In a foot massager, each drum turns on a hexagon shaft of 10 mm across flats, but its end runs in a round ball bearing. This piece joins the two. The bearing has a 15 mm bore and is 5 mm wide; its inner ring is 17.9 mm across at the face and its outer ring stands still. From the bearing's outer face the shaft projects 2.2 mm, and a washer of 12 mm diameter is screwed onto its end. The speed is 30 rpm. If somebody stands on a single drum, this end carries about 375 N across the shaft. The place is dry, dusty and not lubricated. There are six in a chair, so 9,000 a year.

A round journal with a hexagon bore would be slow to machine, and 9,000 a year justify a small mould. I choose acetal, which is stiff and keeps its size.

The journal is 5 mm long, the bearing's width, and 15.04 mm in diameter, a light press fit, so that it turns with the inner ring. At 375 N the pressure is 375 / (15 x 5) = 5 MPa. Over the hexagon's corners about 1.6 mm of wall remains.

A shoulder 2 mm thick sets the depth. At 17.5 to 17.7 mm it stays inside the inner ring's 17.9 mm, and can't rub on the outer ring. The washer keeps 0.2 mm of play.

The hexagon is 10.1 mm at the shoulder's end and opens by half a degree toward the journal's end. That lets the core draw out, and leads the shaft in.

The part in build123d (millimetres):

```python
"""Sole sleeve."""

import math
from build123d import *

HEX_PLAY = 0.1
TAP_JOURNAL = 15
SMALL_GEAR_MOTOR = dict(half=21, wide=32, worm=19, can=26, can_l=55, holes=30, thread=4, hexagon=10)
FOOT_T = 5
SOLE_SLEEVE_T = 2


def neighbours(points):
    return zip(points[-1:] + points[:-1], points, points[1:] + points[:1])


def sin(degrees):
    return math.sin(math.radians(degrees))


def cos(degrees):
    return math.cos(math.radians(degrees))


def tan(degrees):
    return math.tan(math.radians(degrees))


def rounded(points, radius=0):
    """A polygon whose corners have one radius, or each its own as a third number."""
    edges, ends = [], []
    for a, p, b in neighbours(list(points)):
        r, (a, p, b) = p[2] if len(p) > 2 else radius, (Vector(*q[:2]) for q in (a, p, b))
        back, on = (a - p).normalized(), (b - p).normalized()
        half = math.acos(back.dot(on)) / 2
        reach = r / math.tan(half)
        ends.append((p + back * reach, p + on * reach))
        if r:
            edges.append(Edge.make_three_point_arc(ends[-1][0], p + (back + on).normalized() * (r / math.sin(half) - r), ends[-1][1]))
    return facing_up(Face(Wire(edges + [Edge.make_line(p[1], b[0]) for _, p, b in neighbours(ends)])))


def facing_up(face):
    return face if face.normal_at().Z > 0 else -face


def hexagon(flats):
    return rounded([(flats / 3 ** 0.5 * cos(60 * k), flats / 3 ** 0.5 * sin(60 * k)) for k in range(6)])


def hex_core(flats, tight, wide):
    """A moulded hexagon bore that has its size at z = tight and opens by half a degree."""
    return drafted(hexagon(flats), tight, hexagon(flats + 2 * abs(wide - tight) * tan(0.55)), wide)


def turned(profile):
    """The solid that a profile (radius, z) sweeps about z."""
    return Solid.revolve(Face(Wire.make_polygon([(r, 0, z) for r, z in profile])), 360, Axis.Z)


def drafted(low_face, low, high_face, high):
    return Solid.make_loft([low_face.outer_wire().moved(Pos(0, 0, low)), high_face.outer_wire().moved(Pos(0, 0, high))], ruled=True)


SOLE_HEX = SMALL_GEAR_MOTOR["hexagon"]
SOLE_JOURNAL, SOLE_SHOULDER = TAP_JOURNAL + 0.04, 17.5  # the sleeve turns in a flanged bearing F6802


def sole_journal(shoulder, top):
    """A hub from its seat in the bearing, which ends at the shoulder, up to top; and its hexagon bore."""
    r, end = SOLE_JOURNAL / 2, shoulder - FOOT_T
    hub = turned([(0, end), (r - 0.4, end), (r, end + 0.4), (r, shoulder), (SOLE_SHOULDER / 2, shoulder), (SOLE_SHOULDER / 2 + 0.1, 0.1), (SOLE_SHOULDER / 2, top), (0, top)])
    return hub, hex_core(SOLE_HEX + HEX_PLAY, top, end)


hub, bore = sole_journal(0, SOLE_SLEEVE_T)
with BuildPart() as sleeve:
    add(hub)
    add(bore, mode=Mode.SUBTRACT)

result = sleeve.part
```
